We need the foot that turns a tracked pool robot. It hangs under the left side on a 4 mm steel pin, 44 mm above the pool floor. In forward travel it trails on the floor. In reverse it must grip, roll upright, raise the pin by 4 to 5 mm and stay there until the robot drives forward again.

Its well is 12.6 mm wide at the pin and reaches 7 mm above it. The well's lower edges lie 30 mm below the pin, 21 mm ahead of it and 44 mm behind; the front edge can serve as a stop. The foot must also fold back over obstacles.

A steel pin, 8 mm across and 10 mm long, goes into the foot to keep it down under water. If someone drags the full robot backward on the pool deck, the foot carries about 75 N. It lives in chlorinated water. We build 40,000 a year.

The foot has to grip tiles and then act as a strut, so it is one TPU moulding with a curved sole.

The sole has a radius of 28 mm about a centre 21 mm under the pin. Upright it measures 49 mm, against 44 when trailing. In the trailing position the floor contact lies 13.6 mm behind the pin, so it grips from a friction of about 13.6/44 = 0.31. The straight front edge meets the well's edge about 6° past upright, where the load holds it.

A web 4 mm thick joins the hub to a sole 10 mm wide. The hub is 12 mm long: 75 N on 4 x 12 mm is 1.6 MPa. Its 4.4 mm bore swings freely on the pin. The steel weight is pressed into a 7.6 mm hole low in the foot. The mould parts in the middle of the web, so hub, sole and boss draw both ways without slides.

The model, in build123d:

```python
"""Turning foot. Drawn upright, about its pivot."""

import math
from build123d import *

DRAFT = 0.011
FOOT_PIVOT = (128, 44)
SOLE_R, SOLE_OFFSET, SOLE_W = 28, 21, 10  # the sole's centre lies so far under the pivot; it grips from a friction of 0.31
FOOT_TRAIL = math.degrees(math.acos((FOOT_PIVOT[1] - SOLE_R) / SOLE_OFFSET))
FOOT_HUB, FOOT_PIN, FOOT_WEIGHT = (10, 12), (4, 20), (8, 10)  # diameter and length


def polar(r, angle, centre=(0, 0)):
    return (centre[0] + r * math.cos(math.radians(angle)), centre[1] + r * math.sin(math.radians(angle)))


def pin(centre, d, h0, h1, draft=0.0, plane=Plane.XY):
    """A round boss or core pin along the plane's normal, d across at h0 and narrowing by draft toward h1."""
    base = Plane(plane.from_local_coords((*centre[:2], h0)), x_dir=plane.x_dir, z_dir=plane.z_dir * math.copysign(1, h1 - h0))
    length = abs(h1 - h0)
    return Solid.make_cone(d / 2, d / 2 - draft * length, length, base) if draft else Solid.make_cylinder(d / 2, length, base)


def foot_corners(angle):
    """The turning foot's front edge, from its hub to its toe, and its heel, when it is swung forward from upright by angle."""
    centre, hub = polar(SOLE_OFFSET, 270 + angle, FOOT_PIVOT), FOOT_HUB[0] / 2
    return polar(hub, angle + 20, FOOT_PIVOT), polar(SOLE_R, 278 + FOOT_TRAIL + angle, centre), polar(SOLE_R, 262 + angle, centre)


def weight_at():
    """A steel slug in the foot keeps its sole on the floor under water."""
    return (4.5, -SOLE_OFFSET - 12)


own = lambda point: (point[0] - FOOT_PIVOT[0], point[1] - FOOT_PIVOT[1])
(hub, toe, heel), centre = map(own, foot_corners(0)), (0, -SOLE_OFFSET)
with BuildSketch() as web:
    with BuildLine():
        ThreePointArc(heel, polar(SOLE_R, 280, centre), toe)
        Polyline(toe, hub, (-FOOT_HUB[0] / 2 + 0.5, 0), heel)
    make_face()
with BuildPart() as p:
    extrude(web.sketch, amount=2, both=True)
    for way in (1, -1):
        tread = pin(centre, 2 * SOLE_R, 0, way * SOLE_W / 2, DRAFT) - pin(centre, 2 * SOLE_R - 7, 0, way * SOLE_W / 2, -DRAFT)
        add(tread & extrude(web.sketch, amount=SOLE_W, both=True, mode=Mode.PRIVATE))
        add([pin((0, 0), FOOT_HUB[0], 0, way * FOOT_HUB[1] / 2, DRAFT), pin(weight_at(), FOOT_WEIGHT[0] + 5, 0, way * FOOT_WEIGHT[1] / 2, DRAFT)])
    add([pin((0, 0), FOOT_PIN[0] + 0.4, -9, 9), pin(weight_at(), FOOT_WEIGHT[0] - 0.4, -9, 9)], mode=Mode.SUBTRACT)

result = p.part
```
